- Ties two bridge posts together, carries the ends of two rail beams and holds the driven end of a ball screw.
- Datum: midway between the posts; z = 0 is 6 mm below their tops; x runs along the screw.
- Posts: 25 mm diameter, y = ±245, tapped M10.
- Beams: 50 mm wide, undersides at z = 47, centred over the posts; M6 holes 17 mm either side of centre, a 5 mm dowel at x = 13.
- Screw axis: y = 0, z = 47. Bearing unit on the +x side: 36 mm body, M4 holes at ±15.55. A 30 mm coupling follows; its clamp screw (x -14.5, y 10) and the lock nut (x -3, y 0) need a key from above.
- Motor's end plate on the -x side: M6 at y = ±120 and ±190, 5 mm dowels at y = ±155, all at z = 22.
- A 30 mm cylinder nose passes at y = -63, z = 53.
- Chain bracket on top: M5 at x = -12, y = -87 and -123.
- Screw thrust: 500 N, 2,100 N at motor peak.
- 40 a year.

This piece has to hold screw, posts and beams in line, so I mill it from one 6061-T6 plate, 540 x 40 mm, anodised. At 40 a year a casting pattern would not pay.

The beams need a seat at z = 47, but the screw's axis lies at the same height. The ends are therefore 47 mm high, and the middle 400 mm rises to 78 mm. That leaves 13 mm of metal over the 36 mm bore. The inner corners have an 8.5 mm radius.

The bore runs right through, because the coupling starts inside it. Two 6.6 mm holes from above let a key reach the lock nut and the clamp screw. The bore and the dowel holes for the end plate are cut in one set-up, so the motor lines up with the screw.

At peak thrust the bending moment is 2,100 x 0.49 / 4 = 257 N m. Counting only the 29 mm below the bore, the stress is 33 MPa.

CAD program (CadQuery, mm):

```python
"""Left cross block."""

import cadquery as cq


def pm(size, middle=0):
    return (middle - size, middle + size)


THREAD = {4: (0.7, 3.3, 4.5, 8, 4.5), 5: (0.8, 4.2, 5.5, 10, 5.5), 6: (1, 5, 6.6, 11, 6.5), 8: (1.25, 6.8, 9, 15, 8.5), 10: (1.5, 8.5, 11, 18, 10.5)}
LEAD_IN = 0.5
DOWEL_D, DOWEL_L = 5, 16  # ISO 2338, half in each piece
DOWEL_DEPTH = DOWEL_L / 2 + 1.5
MID_Y = 455  # this block's middle plane in the machine's own y, in which CHAIN_Y is given too
POST_Y = 245
POST_D = 25
POST_PILOT = 6
BRIDGE_D = 540
BLOCK_W, BLOCK_STEP, BLOCK_H, BLOCK_CROWN, BLOCK_FILLET = 40, 47, 78, 400, 8.5
END_T, END_SCREW_Z, END_DOWEL_Y = 12, 22, pm(155)
END_SCREWS = [(END_SCREW_Z, y) for y in (*pm(190), *pm(120))]
BEAM_SCREW_Y = pm(17)
BEAM_DOWEL = 13
UNIT_D = 36
UNIT_BOLTS = 15.55
LOCK_NUT_AT = 19
LOCK_NUT_T = 8
COUPLING_AT = 29
COUPLING_L = 35
COUPLING_HUB = 11
COUPLING_SCREW = 10
KEY_HOLE_D = 6.6  # for the lock nut's set screw and the coupling's two clamp screws, off the axis and along it from the +x face; the last lies beyond this block:
KEY_HOLES = [(0, LOCK_NUT_AT + LOCK_NUT_T / 2), (COUPLING_SCREW, COUPLING_AT + COUPLING_HUB / 2), (COUPLING_SCREW, COUPLING_AT + COUPLING_L - COUPLING_HUB / 2)]
CROSS_AT = (-63, 53)
CROSS_PILOT = 30
CHAIN_Y = 350
CHAIN_FOOT_SCREWS = [(20, y) for y in pm(18)]

# The faces that take holes
bottom = cq.Workplane("YX")  # local (y, x)
step = cq.Workplane("XY", origin=(0, 0, BLOCK_STEP))
top = cq.Workplane("XY", origin=(0, 0, BLOCK_H))
left = cq.Workplane("ZY", origin=(-BLOCK_W / 2, 0, 0))  # local (z, y)
right = cq.Workplane("YZ", origin=(BLOCK_W / 2, 0, 0))  # local (y, z)


def tapped(body, face, spots, m, depth):
    """Blind threads; the tap drill goes three pitches deeper."""
    pitch, core = THREAD[m][:2]
    return (
        body.copyWorkplane(face)
        .pushPoints(spots).hole(m, depth)
        .pushPoints(spots).hole(core, depth + 3 * pitch)
    )


end, crown = BRIDGE_D / 2, BLOCK_CROWN / 2
part = (
    cq.Workplane("YZ")
    .polyline([(-end, 0), (end, 0), (end, BLOCK_STEP), (crown, BLOCK_STEP), (crown, BLOCK_H), (-crown, BLOCK_H), (-crown, BLOCK_STEP), (-end, BLOCK_STEP)])
    .close()
    .extrude(BLOCK_W / 2, both=True)
    .edges("|X")
    .edges(cq.selectors.BoxSelector((-1, -crown - 1, BLOCK_STEP - 1), (1, crown + 1, BLOCK_STEP + 1)))
    .fillet(BLOCK_FILLET)
)

# Post seats: H7 bores with a lead-in
part = part.copyWorkplane(bottom).pushPoints([(y, 0) for y in pm(POST_Y)]).hole(POST_D, POST_PILOT)
part = part.faces("<Z").edges("%CIRCLE").chamfer(LEAD_IN)

# Post screws, beam screws and beam dowels
part = part.copyWorkplane(step).pushPoints([(0, y) for y in pm(POST_Y)]).cboreHole(*THREAD[10][2:])
part = tapped(part, step, [(0, post + y) for post in pm(POST_Y) for y in BEAM_SCREW_Y], 6, 14)
part = part.copyWorkplane(step).pushPoints([(BEAM_DOWEL, y) for y in pm(POST_Y)]).hole(DOWEL_D, DOWEL_DEPTH)

# End plate
part = tapped(part, left, END_SCREWS, 6, 17)
part = part.copyWorkplane(left).pushPoints([(END_SCREW_Z, y) for y in END_DOWEL_Y]).hole(DOWEL_D, DOWEL_DEPTH)

# Bearing unit: H7 bore with a lead-in, and its bolts
part = part.copyWorkplane(right).pushPoints([(0, BLOCK_STEP)]).cskHole(UNIT_D, UNIT_D + 2 * LEAD_IN, 90)
part = tapped(part, right, [(y, z) for y in pm(UNIT_BOLTS) for z in pm(UNIT_BOLTS, BLOCK_STEP)], 4, 8)
part = part.copyWorkplane(right).pushPoints([CROSS_AT]).hole(CROSS_PILOT + 2)

# Key holes and cable chain foot
part = (
    part.copyWorkplane(top)
    .pushPoints([(BLOCK_W / 2 - along, off) for off, along in KEY_HOLES if along < BLOCK_W])
    .hole(KEY_HOLE_D, BLOCK_H - BLOCK_STEP)
)
part = tapped(part, top, [(x - END_T - BLOCK_W / 2, y + CHAIN_Y - MID_Y) for x, y in CHAIN_FOOT_SCREWS], 5, 14)

result = part
```
